A drone's arm is a tube that must come off for repair. This part joins it to the root block in the frame. Measure x outward along the arm from the middle of the block.

Requirements:
- Root block: 44 mm long, bored 45 mm, bonded. A 5 mm pin comes in horizontally from each side at x = 0.
- Arm tube: 40 ±0.15 mm outside, 37 mm inside, pushed in from outboard. It must stop at x = -19.
- Clamp collar: 12 mm wide, 47 mm bore, centred on x = 120, with its gap on top. An M4 key screw passes through it horizontally into the tube, from either side.
- Cables and a hose leave the tube's inner end within a 29 mm circle.
- Load: up to 191 N of lift, 761 mm from the datum on the longer arms.
- Rain and pesticide mist.
- Yearly need: 16,000.

The lift bends the sleeve most where it leaves the block: 191 N x 739 mm = 141 N m, if the tube inside is given no share of it. With 44.94 mm outside and 40.25 mm inside, the section there has 3,180 mm³, so the stress is 44 MPa. That is easy for 6061-T6, which I turn from tube, slit, drill and anodise.

The seat leaves 0.03 mm all round for the bond. Beyond the block the outside steps up to 47 mm, which gives a shoulder against the block's face and fits the collar.

The bore clears the tube by 0.1 to 0.4 mm. A 3 mm slit on top, 46.5 mm deep, lets the collar close that: 0.4 mm on the diameter takes up only 1.3 mm of slit. The sleeve runs out to x = 128, so that about 146 mm of tube is held and its inner end pushes with only some 830 N.

A lip with a 36 mm bore stops the tube and lets the lines through. Pin and key holes lie at the sides, where bending stress is least.

The part in FreeCAD (millimetres):

```python
"""Arm sleeve."""

import FreeCAD as App
import Part
from FreeCAD import Vector

BLOCK_L = 44
BLOCK_BORE = 45
PIN_D = 5
SLEEVE_D, SLEEVE_BORE, SLEEVE_END, SLEEVE_LIP, SLEEVE_LIP_D = 47, 40.25, 128, 3, 36  # the bore takes drawn tube of 40 +-0.15
SLIT_W, SLIT_L = 3, 45
COLLAR_X = 120

SLEEVE_SEAT = BLOCK_BORE - 0.06  # bond line
# (radius, x) corners
SLEEVE_OUT = [(SLEEVE_SEAT / 2 - 0.5, -BLOCK_L / 2), (SLEEVE_SEAT / 2, 0.5 - BLOCK_L / 2), (SLEEVE_SEAT / 2, BLOCK_L / 2), (SLEEVE_D / 2, BLOCK_L / 2),
              (SLEEVE_D / 2, SLEEVE_END - 0.5), (SLEEVE_D / 2 - 0.5, SLEEVE_END)]
SLEEVE_IN = [(SLEEVE_BORE / 2 + 1, SLEEVE_END), (SLEEVE_BORE / 2, SLEEVE_END - 1), (SLEEVE_BORE / 2, SLEEVE_LIP - BLOCK_L / 2),
             (SLEEVE_LIP_D / 2, SLEEVE_LIP - BLOCK_L / 2), (SLEEVE_LIP_D / 2, 1 - BLOCK_L / 2), (SLEEVE_LIP_D / 2 + 1, -BLOCK_L / 2)]

points = [Vector(x, 0, -r) for r, x in SLEEVE_OUT + SLEEVE_IN]
profile = Part.Face(Part.makePolygon(points + points[:1]))
sleeve = profile.revolve(Vector(0, 0, 0), Vector(1, 0, 0), 360)

# Slit with a round end, through the upper wall only
slit_x = SLEEVE_END - SLIT_L
a = Vector(slit_x, -SLIT_W / 2, 0)
b = Vector(SLEEVE_END + SLIT_L, -SLIT_W / 2, 0)
c = Vector(SLEEVE_END + SLIT_L, SLIT_W / 2, 0)
d = Vector(slit_x, SLIT_W / 2, 0)
slit = Part.Wire([
    Part.LineSegment(a, b).toShape(),
    Part.LineSegment(b, c).toShape(),
    Part.LineSegment(c, d).toShape(),
    Part.Arc(d, Vector(slit_x - SLIT_W / 2, 0, 0), a).toShape(),
])
sleeve = sleeve.cut(Part.Face(slit).extrude(Vector(0, 0, SLEEVE_D)))

# Cross holes, each through both walls
for x, hole_d in ((0, PIN_D), (COLLAR_X, 4.2)):
    sleeve = sleeve.cut(Part.makeCylinder(hole_d / 2, SLEEVE_D + 2, Vector(x, -SLEEVE_D / 2 - 1, 0), Vector(0, 1, 0)))

result = sleeve
Part.show(result)
```
